Design the outline, edge and holes of the bare circuit board for a low-profile PCIe x16 card with two cable ports. Copper is a separate task. Datum: x from the key's centreline, positive away from the bracket; y up from the finger edge.

- **Slot:** board 1.57 thick; tab from x −12.15 to 72.15; key notch 1.9 wide, 8.4 high. Next to the tab comes a gap of 3.65, then an 8 wide tab with its foot at y 4.5, which blocks old PCI slots. The contacts must be spread gently.
- **Motherboard parts:** elsewhere stay above y 12; within 20 of the bracket, above y 4.
- **Bracket:** inner face at x −58.19, its corner radius ending at −57.49. Two M2.5 screws at x −52, y 10.15 and 30.15, need 7.6 rings and must hold the bracket square. Ears behind them are 7.95 wide and reach x −48.05.
- **Ports:** centres at x 17.85 and 57.85, y 22.25. Each has 0.9 pegs at ±11.9 along x, and soldered legs 0.6 x 0.25 at ±12.725, 3.3 below and 2.7 above centre.
- **Limits:** 167.65 long, top at y 45; area costs money.
- **Yearly need:** 20,000.

The slot sets the thickness and most of the lower edge; the rest is free, and I keep it well inside the limits to save area. I use low-loss FR4-class laminate, routed from a panel. Inside corners get 0.8 mm radii, and the notch and gap have round ends, so a cutter can make them.

The main strip stops at y 31.9, which covers the ports. The upper screw hole would have only 0.4 mm of board above it there, so the first 15 mm at the bracket end rises to 37.4. It also drops to 4.5 to back the lower ear. The end lies at x −57.15, just clear of the bracket's bend.

Screw holes are 2.7 mm: over 20 mm, their play allows 0.57 degrees of turn. Pegs get 1.0 mm holes. Each port leg gets a 0.5 x 1 mm slot, which leaves only about 0.47 mm³ for solder to fill.

Both faces of the tab are bevelled at 20 degrees over 1.3 mm, and its corners and the notch's mouth are chamfered 0.5 mm, to lead the card into the slot.

The part in CadQuery (millimetres):

```python
"""Board: x from its bracket end, which puts the key's centreline at 57.15; y up from the finger edge."""

import math

import cadquery as cq

BOARD_L, BOARD_T = 144.8, 1.57
STRIP_TOP, HEAD_TOP, HEAD_L = 31.9, 37.4, 15
EDGE_R, INSIDE_R = 0.4, 0.8
SCREW_X = 5.15
SCREW_YS = (10.15, 30.15)
SCREW_HOLE = 2.7  # close fit to ISO 273, which squares the bracket
KEY_X, KEY_W, KEY_H = 57.15, 1.9, 8.4
TAB_FROM, TAB_TO, TAB_CHAMFER = KEY_X - 12.15, KEY_X + 72.15, 0.5
FOOT_Y, SHOULDER_Y = 4.5, 12.75
BLOCKER_W, BLOCKER_GAP = 8, 3.65  # the tab that keeps the card out of a PCI slot
BEVEL_ANGLE, BEVEL_DEPTH = 20, 1.3
PORT_XS, PORT_Y = (75, 115), 22.25
HOUSING_L = 25.2
PEG_X = 11.9
PEG_HOLE = 1
SHELL_T = 0.25
LEG_X = (HOUSING_L + SHELL_T) / 2
LEG_YS = (-3.3, 2.7)
LEG_SLOT_W = 0.5
LEG_SLOT_L = 1


def round_corner(plate, u, v, radius):
    """Round the upright edge of the plate at (u, v)."""
    corner = cq.selectors.NearestToPointSelector((u, v, BOARD_T / 2))
    return plate.edges("|Z").edges(corner).fillet(radius)


def rounded(corners):
    """A flat plate from its corners and their radii."""
    plate = cq.Workplane("XY").polyline([c[:2] for c in corners]).close().extrude(BOARD_T)
    for u, v, radius in corners:
        if radius:
            plate = round_corner(plate, u, v, radius)
    return plate


def board_blank():
    blocker_to = TAB_FROM - BLOCKER_GAP
    blocker_from = blocker_to - BLOCKER_W
    blank = rounded([
        (0, FOOT_Y, EDGE_R), (HEAD_L, FOOT_Y, EDGE_R), (HEAD_L, SHOULDER_Y, INSIDE_R),
        (blocker_from, SHOULDER_Y, INSIDE_R), (blocker_from, FOOT_Y, EDGE_R), (TAB_FROM, FOOT_Y, 0),
        (TAB_FROM, 0, 0), (TAB_TO, 0, 0), (TAB_TO, SHOULDER_Y, INSIDE_R), (BOARD_L, SHOULDER_Y, EDGE_R),
        (BOARD_L, STRIP_TOP, EDGE_R), (HEAD_L, STRIP_TOP, INSIDE_R), (HEAD_L, HEAD_TOP, EDGE_R), (0, HEAD_TOP, EDGE_R)])
    for x, width, height in ((KEY_X, KEY_W, KEY_H), (TAB_FROM - BLOCKER_GAP / 2, BLOCKER_GAP, SHOULDER_Y)):
        blank = blank.cut(cq.Workplane("XY").center(x, 0).slot2D(2 * height, width, 90).extrude(BOARD_T))
    blank = round_corner(blank, blocker_to, FOOT_Y, EDGE_R)
    return blank.edges("|Z").edges("<Y").chamfer(TAB_CHAMFER)


screw_holes = (
    cq.Workplane("XY")
    .pushPoints([(SCREW_X, y) for y in SCREW_YS])
    .circle(SCREW_HOLE / 2)
    .extrude(BOARD_T)
)
peg_holes = (
    cq.Workplane("XY")
    .pushPoints([(x + side * PEG_X, PORT_Y) for x in PORT_XS for side in (-1, 1)])
    .circle(PEG_HOLE / 2)
    .extrude(BOARD_T)
)
leg_slots = (
    cq.Workplane("XY")
    .pushPoints([(x + side * LEG_X, PORT_Y + y) for x in PORT_XS for side in (-1, 1) for y in LEG_YS])
    .slot2D(LEG_SLOT_L, LEG_SLOT_W, 90)
    .extrude(BOARD_T)
)
board = board_blank().cut(screw_holes).cut(peg_holes).cut(leg_slots)

# lead-in bevel on both faces
bevel_h = BEVEL_DEPTH * math.tan(math.radians(BEVEL_ANGLE))
for face_z, inner_z in ((0, bevel_h), (BOARD_T, BOARD_T - bevel_h)):
    bevel = (
        cq.Workplane("YZ")
        .polyline([(0, face_z), (BEVEL_DEPTH, face_z), (0, inner_z)])
        .close()
        .extrude(BOARD_L)
    )
    board = board.cut(bevel)

result = board
```
